- Handle and back of a hand shower: the user's grip, and the way for water from hose to spray.
- Datum: centre of the handle's lower end, z up, "out" towards the user.
- An ABS hose connector closes the lower end: oval flange 35 × 28 mm, spigot 29.9 × 22.9 mm, 5 mm long.
- The spray face looks 38 degrees below level. It stands 1 mm proud of its ring, whose front is centred 53.5 mm out and 155.5 mm up.
- An ABS ring carries the face. It meets this body 13 mm behind the ring's front, 83 mm across there, with a 78.4 mm lip that enters by 1 mm.
- When parked, a handle on the riser passes 18 mm to one side of the axis, about 36 mm up.
- Water to 80 °C, at most 0.5 bar, since the jets stay open.
- Wet, soapy hands; visible all round. 20,000 a year.

A joint between handle and head would lie across the neck, where a dropped shower breaks, so both are one ABS moulding, chrome plated. Only the faces for ring and connector stay bare, for welding.

The grip is a run of ovals: 35 × 28 mm at the end to match the connector, 29 × 23.5 mm at 88 mm up, where fingers close. An oval doesn't turn in a soapy hand. At 17.5 mm at most from the axis, it clears the riser's handle.

Two cores make the inside. A straight one draws out of the lower end, and one for the dome draws out of the 78.6 mm mouth; they meet in a pocket in the neck. Because the handle's core is straight, the neck's front is thicker than the other walls, which are about 2 to 3.5 mm.

0.5 bar on the mouth is 243 N. On 254 mm of ring weld, taken as 1 mm wide, that is 1 MPa.

The part in CadQuery (millimetres):

```python
"""Hand shower body. The handle and the head's dome are one moulding.

The origin is 23.5 mm below the centre of the handle's lower end; z is up, and "out" is -y.
"""

from math import atan2, cos, radians, sin
import cadquery as cq

HANDLE = [(23.5, 0, 35, 28), (68, -0.5, 33, 26.5), (112, 0, 29, 23.5), (156, 5.5, 28, 18), (200, 33, 36, 18)]  # height, out, wide, deep
HANDLE_WALL, HANDLE_CORE = 2.4, [(23.5, 0, 30, 23), (112, 0, 24, 19), (162, 0, 22.5, 18)]
ROSE = (53.5, 179)
ROSE_TILT = 38
ROSE_BAND = (83, 13)
ROSE_DEPTH = 37
ROSE_WALL = 2.6
ROSE_MOUTH = 78.6
ROSE_SHOULDER = (65, 21)
THROAT, THROAT_OUT = [(0, 157.2), (18, 157.8), (18, 186)], 19.5  # joins handle and dome: half wide, height; out
NECK_POCKET = [(10.5, 160), (14, 175), (14, 195)]


def polar(radius, angle):
    return radius * cos(radians(angle)), radius * sin(radians(angle))


ROSE_SECTION = cq.Plane((0, -ROSE[0], ROSE[1]), (1, 0, 0), (0, *polar(1, ROSE_TILT + 90)))  # y runs into the head


def oval_loft(rows, wall=0):
    ovals = [
        cq.Wire.makeEllipse(
            width / 2 - wall,
            depth / 2 - wall * (1 + out / 100),
            cq.Vector(0, -out, z),
            cq.Vector(0, 0, 1),
            cq.Vector(1, 0, 0),
        )
        for z, out, width, depth in rows
    ]
    return cq.Workplane(obj=cq.Solid.makeLoft(ovals))


def dome(rim_d, rim_z, top, *below):
    """A spherical cap on a base of points (radius, z), about the rose's axis."""
    rise, base = top - rim_z, [*below, (rim_d / 2, rim_z)]
    radius = (rim_d**2 / 4 + rise**2) / (2 * rise)
    half_angle = atan2(rise, rim_d / 2)
    middle = (radius * sin(half_angle), top - radius * (1 - cos(half_angle)))
    return (
        cq.Workplane(ROSE_SECTION)
        .polyline([(0, top), (0, base[0][1]), *base])
        .threePointArc(middle, (0, top))
        .close()
        .revolve(360, (0, 0, 0), (0, 1, 0))
    )


def neck_room(wall=HANDLE_WALL):
    """All that lies in front of the handle's back wall."""
    return oval_loft([(z, out + 8, width, depth + 16) for z, out, width, depth in HANDLE[1:]], wall)


def both_sides(half, out):
    points = [(z, -x) for x, z in half] + [(z, x) for x, z in half[::-1] if x]
    return cq.Workplane("ZX", origin=(0, -out, 0)).polyline(points).close()


def handle_room():
    """What the handle's core leaves. It is straight, so the neck's front is thick"""
    return oval_loft(HANDLE_CORE[1:]).intersect(neck_room()).union(oval_loft(HANDLE_CORE[:2]))


def rose_room():
    """What the head's core leaves. It draws straight to the front, and its pocket meets the handle's core"""
    return (
        both_sides(NECK_POCKET, 30)
        .extrude(40, taper=1)
        .intersect(neck_room())
        .union(dome(*ROSE_SHOULDER, ROSE_DEPTH - ROSE_WALL, (ROSE_MOUTH / 2, ROSE_BAND[1])))
    )


body = (
    both_sides(THROAT, THROAT_OUT)
    .extrude(THROAT_OUT)
    .intersect(neck_room(0.3))
    .union(dome(*ROSE_BAND, ROSE_DEPTH))
    .union(oval_loft(HANDLE))
    .cut(rose_room())
    .cut(handle_room())
)

result = body
```
